Each radiator pipe on an oil-filled transformer has to be shut for good at its outer end. The pipe is welded up from two rolled halves of 4 mm steel; about its axis it measures 114.3 mm high, 118 mm across its two side seams and at most 110 mm inside. Hot ester presses from within at up to 83 kPa, which is 69 kPa at the relief device plus 14 kPa from the height of the fluid, and rain and sun act outside; with four pipes on each of 150 transformers, 600 are needed a year.

A flat disc is enough here, so I do without a pressed dome and its tool. Treated as freely supported at its edge, and taken at its thinnest, 7 mm, the disc sees 1.24 × 0.083 × (55/7)² = 6.4 MPa, a small fraction of the steel's 235 MPa.

It is laser-cut from 8 mm plate to 116 mm across. That covers the 4 mm pipe wall above and below with about 1 mm to spare, and comes within 1 mm of the outer edge at the side seams. The cap can therefore simply be held against the pipe's end and welded all round from outside; no spigot has to enter a bore that is not perfectly round.

The mill adds a 2 mm chamfer on the outer edge and a shallow recess, 60 mm across and 1 mm deep, in the outer face. The cap is galvanised with the finished bank.

The part in CadQuery (millimetres):

```python
"""Header cap."""

import cadquery as cq

HEADER_CAP = (116, 8)
CAP_DISH = (60, 1)

result = (
    cq.Workplane("XY")
    .circle(HEADER_CAP[0] / 2)
    .extrude(HEADER_CAP[1])
    .faces(">Z")
    .edges()
    .chamfer(2)
    .faces(">Z")
    .workplane()
    .circle(CAP_DISH[0] / 2)
    .cutBlind(-CAP_DISH[1])
)
```
